A long, thin control rod runs beside the body of an indoor model aeroplane and would bow sideways when pushed. This part restrains it at two places. Datum: the body's face, y outward, in mm.
- Rod: 2 in diameter, its centre 15 to 16 above the face at neutral.
- In use the rod moves 1 to each side and 6 toward the body. It must not bind.
- Push on the rod: 2.8 N at full throw.
- The rod goes in endwise, carrying a loose sleeve 3.2 in diameter.
- The body is a 6 mm foam sheet.
- The part should hardly show from the seats.
- Forty are needed a year.

The guide only has to catch the rod when it starts to bow, so a thin plate with a loose slot is enough. Clear polycarbonate, 1.5 mm thick, hardly shows, and a router with a 1 mm cutter mills outline and slot together. A laser would leave brown, sooty edges on polycarbonate, and these would show. The cutter leaves a 0.5 mm radius in the two corners beside the tab, which presses into the soft foam.

The slot is 5.5 mm wide. The rod with its sideways travel needs 4 mm, which leaves 0.75 mm a side, and the 3.2 mm sleeve passes through. It runs from 4.5 to 18.5 mm above the face, so the rod can drop 6 mm toward the body without touching.

The plate is 9 mm wide with a round top 21 mm above the face, leaving 1.75 mm of wall beside the slot and 2.5 mm over it. A tab 5 mm wide and 5.5 mm deep goes into the foam and stays within its thickness.

The part in FreeCAD (millimetres):

```python
"""Rod guide. y is up from the foam; the slot lets the rod follow the arc of the servo arm."""

import FreeCAD as App
import Part
from FreeCAD import Vector

HORN_T = 1.5
HORN_TAB_H = 5.5
GUIDE_W = 9
GUIDE_H = 21
GUIDE_TAB = 5
GUIDE_SLOT_W, GUIDE_SLOT_L, GUIDE_SLOT_AT = 5.5, 14, 11.5  # the rod moves 1 to each side and 6 toward the body

z = -HORN_T / 2

# plate with a round top and the tab below
r = GUIDE_W / 2
top = GUIDE_H - r
sides = Part.makePolygon([
    Vector(-r, top, z),
    Vector(-r, 0, z),
    Vector(-GUIDE_TAB / 2, 0, z),
    Vector(-GUIDE_TAB / 2, -HORN_TAB_H, z),
    Vector(GUIDE_TAB / 2, -HORN_TAB_H, z),
    Vector(GUIDE_TAB / 2, 0, z),
    Vector(r, 0, z),
    Vector(r, top, z),
])
arc = Part.Arc(Vector(r, top, z), Vector(0, GUIDE_H, z), Vector(-r, top, z)).toShape()
guide = Part.Face(Part.Wire(sides.Edges + [arc])).extrude(Vector(0, 0, HORN_T))

# slot along y
r = GUIDE_SLOT_W / 2
low = GUIDE_SLOT_AT - GUIDE_SLOT_L / 2 + r
high = GUIDE_SLOT_AT + GUIDE_SLOT_L / 2 - r
slot = Part.Wire([
    Part.LineSegment(Vector(r, low, z), Vector(r, high, z)).toShape(),
    Part.Arc(Vector(r, high, z), Vector(0, high + r, z), Vector(-r, high, z)).toShape(),
    Part.LineSegment(Vector(-r, high, z), Vector(-r, low, z)).toShape(),
    Part.Arc(Vector(-r, low, z), Vector(0, low - r, z), Vector(r, low, z)).toShape(),
])
guide = guide.cut(Part.Face(slot).extrude(Vector(0, 0, HORN_T)))

result = guide
Part.show(result)
```
